Each of a drone's two booms has a square spar that carries the loads, and needs a smooth cover. Design the port half; a mirrored half closes it.

Datum: the boom's axis, y aft from mid-length between the rotors, z up, in mm.
- Six formers, 27.8 radius, at y ±200, ±413, ±487.
- From y 495 the cover narrows round a 19 mm tube that climbs at 4.5° to z 21 at y 930, where a 27 mm tail fitting follows.
- Motor plates, 53.6 wide and 69.6 long, top at z 7, at y ±450. Their screws, over a length of 63, are worked from below.
- Controller lids, 93.2 long, lower edges at z 17.4, at y ±352.
- Wing fittings rise through the top from y -92 to 76; keys for 9.5 mm screw heads reach y -78 and 62 from below.
- A tail lock screw is reached from below at y 911.
- Strips 20 wide, bonded inside across the seam, join the two halves between the openings.
- Rain, rotor wash, knocks in vans.
- 240 a year.

The spar takes the loads, so this shell can be thin and should bend rather than crack. I vacuum-form polycarbonate in a female mould, 1.0 mm thick as formed but only about 0.74 mm in the curve of the nose, then rout the openings and paint it.

The boom splits on its upright centre plane. Each half is then an open trough that leaves the mould sideways without undercuts. Since all the openings lie on that plane, both booms can use the same half.

The barrel's radius is 29 mm, which leaves 0.2 mm round the formers. A 105 mm rounded nose closes the front. Motor notches are 70 mm long, 0.2 mm clear at each end of the plates. The wing opening runs from y -94 to 78. Below, 66 mm windows reach the motor screws and 11 mm ones the wing screws.

The 16 mm bridge between motor notch and controller opening needs care until the halves are bonded.

CAD program (CadQuery, mm):

```python
"""Port boom half. x runs to port, y aft, z up from the ground: the boom's axis lies at x 0, z 395."""

import math
import cadquery as cq

BOND = 0.15  # epoxy line
BOOM_Z = 395
BOOM_R = 29
BOOM_WALL = 1.0
BOOM_NOSE, NOSE_L, BOOM_END = -590, 105, 930
CONE = [(495, 29, 395), (600, 25.5, 399.5), (750, 19.5, 407), (930, 13.5, 416), (1040, 10.5, 424.5), (1130, 4, 431.5)]  # y, radius, height
ROTOR_Y = 450
NOTCH_L, NOTCH_Z = 70, 402
SEAT_Z = 394
JOINER = (22.225, 1.5)
BOOM_BOLTS = (-78, 62)
CONTROLLER_Y = 352
OPENING_L = 94
OPENING_Z = 412
SADDLE_FROM, SADDLE_TO, SADDLE_Z, WINDOW_L, WINDOW_Z, KEY_WINDOW_L, KEY_WINDOW_Z = -94, 78, 418, 66, 375, 11, 368
TAIL_TUBE_KNEE = 508
TAIL_TUBE_RISE = 4.5
TAIL_LOCK = 20


def tan(degrees):
    return math.tan(math.radians(degrees))


def spline_through(xs, ys, x):
    """The natural cubic spline through the points, at x."""
    h = [b - a for a, b in zip(xs, xs[1:])]
    lead, rest = [0], [0]
    for k in range(1, len(h)):
        pivot = 2 * (h[k - 1] + h[k]) - h[k - 1] * lead[-1]
        rest.append((6 * ((ys[k + 1] - ys[k]) / h[k] - (ys[k] - ys[k - 1]) / h[k - 1]) - h[k - 1] * rest[-1]) / pivot)
        lead.append(h[k] / pivot)
    bend = [0] * len(xs)
    for k in range(len(h) - 1, 0, -1):
        bend[k] = rest[k] - lead[k] * bend[k + 1]
    k = min(max(sum(v <= x for v in xs), 1), len(h)) - 1
    a, b = (xs[k + 1] - x) / h[k], (x - xs[k]) / h[k]
    return a * ys[k] + b * ys[k + 1] + ((a**3 - a) * bend[k] + (b**3 - b) * bend[k + 1]) * h[k] ** 2 / 6


def cone_loft(start, end, wall=0):
    """The boom's rising tail cone between two stations."""
    ys = [start + (end - start) * k / 8 for k in range(9)]
    at = lambda y, k: spline_through([row[0] for row in CONE], [row[k] for row in CONE], y)
    rings = [
        cq.Workplane(cq.Plane(origin=(0, y, at(y, 2)), xDir=(-1, 0, 0), normal=(0, 1, 0))).circle(at(y, 1) - wall).val()
        for y in ys
    ]
    return cq.Solid.makeLoft(rings)


def boom_body(wall, end):
    """Ogive nose, barrel and tail cone, about the plane x = 0."""
    radius, shoulder = BOOM_R - wall, BOOM_NOSE + NOSE_L
    return (
        cq.Workplane("XY", origin=(0, 0, BOOM_Z))
        .bezier([(0, BOOM_NOSE + wall), (-0.5 * radius, BOOM_NOSE + wall), (-radius, shoulder - 0.5 * NOSE_L), (-radius, shoulder)])
        .lineTo(-radius, CONE[0][0])
        .lineTo(0, CONE[0][0])
        .close()
        .revolve(360, (0, 0, 0), (0, 1, 0))
        .union(cq.Workplane(obj=cone_loft(CONE[0][0], end, wall)))
    )


BOOM_SPAR_Z = SEAT_Z - JOINER[0] / 2


def on_tail_tube(y):
    """A place on the rising part of the tail tube, z pointing aft along it."""
    return cq.Location((0, y, BOOM_SPAR_Z + (y - TAIL_TUBE_KNEE) * tan(TAIL_TUBE_RISE)), (1, 0, 0), TAIL_TUBE_RISE - 90)


def rounded_box(ys, zs, radius):
    """A cutter through the port side, rounded in side view."""
    return (
        cq.Workplane("YZ")
        .center(sum(ys) / 2, sum(zs) / 2)
        .rect(ys[1] - ys[0], zs[1] - zs[0])
        .extrude(150)
        .edges("|X")
        .fillet(radius)
    )


TAIL_PLUG = on_tail_tube(BOOM_END)


def boom_openings():
    top, bottom = BOOM_Z + BOOM_R + 15, BOOM_Z - BOOM_R - 15
    _, lock_y, lock_z = (TAIL_PLUG * cq.Location((0, 11.5, -TAIL_LOCK))).toTuple()[0]
    cuts = {
        "wing saddle": rounded_box((SADDLE_FROM, SADDLE_TO), (SADDLE_Z, top), 4),
        "tail lock": rounded_box((lock_y - 5, lock_y + 5), (bottom, lock_z + 0.8), 1.7),
    }
    for name, way in (("front", -1), ("rear", 1)):
        rotor, controller = way * ROTOR_Y, way * CONTROLLER_Y
        cuts[f"{name} motor notch"] = rounded_box((rotor - NOTCH_L / 2, rotor + NOTCH_L / 2), (NOTCH_Z, top), 3.3)
        cuts[f"{name} screw window"] = rounded_box((rotor - WINDOW_L / 2, rotor + WINDOW_L / 2), (bottom, WINDOW_Z), 3.3)
        cuts[f"{name} controller opening"] = rounded_box((controller - OPENING_L / 2, controller + OPENING_L / 2), (OPENING_Z, top), 3.3)
    for name, y in zip(("front", "rear"), BOOM_BOLTS):
        cuts[f"{name} post window"] = rounded_box((y - KEY_WINDOW_L / 2, y + KEY_WINDOW_L / 2), (bottom, KEY_WINDOW_Z), 1.7)  # for a key
    return cuts


def boom_blank():
    port_side = cq.Workplane("YZ", origin=(BOND / 2, 0, BOOM_Z)).rect(3000, 400).extrude(150)
    return boom_body(0, BOOM_END).cut(boom_body(BOOM_WALL, BOOM_END + 2)).intersect(port_side)


def make_port_boom_half():
    shell = boom_blank()
    for opening in boom_openings().values():
        shell = shell.cut(opening)
    return shell


result = make_port_boom_half()
```
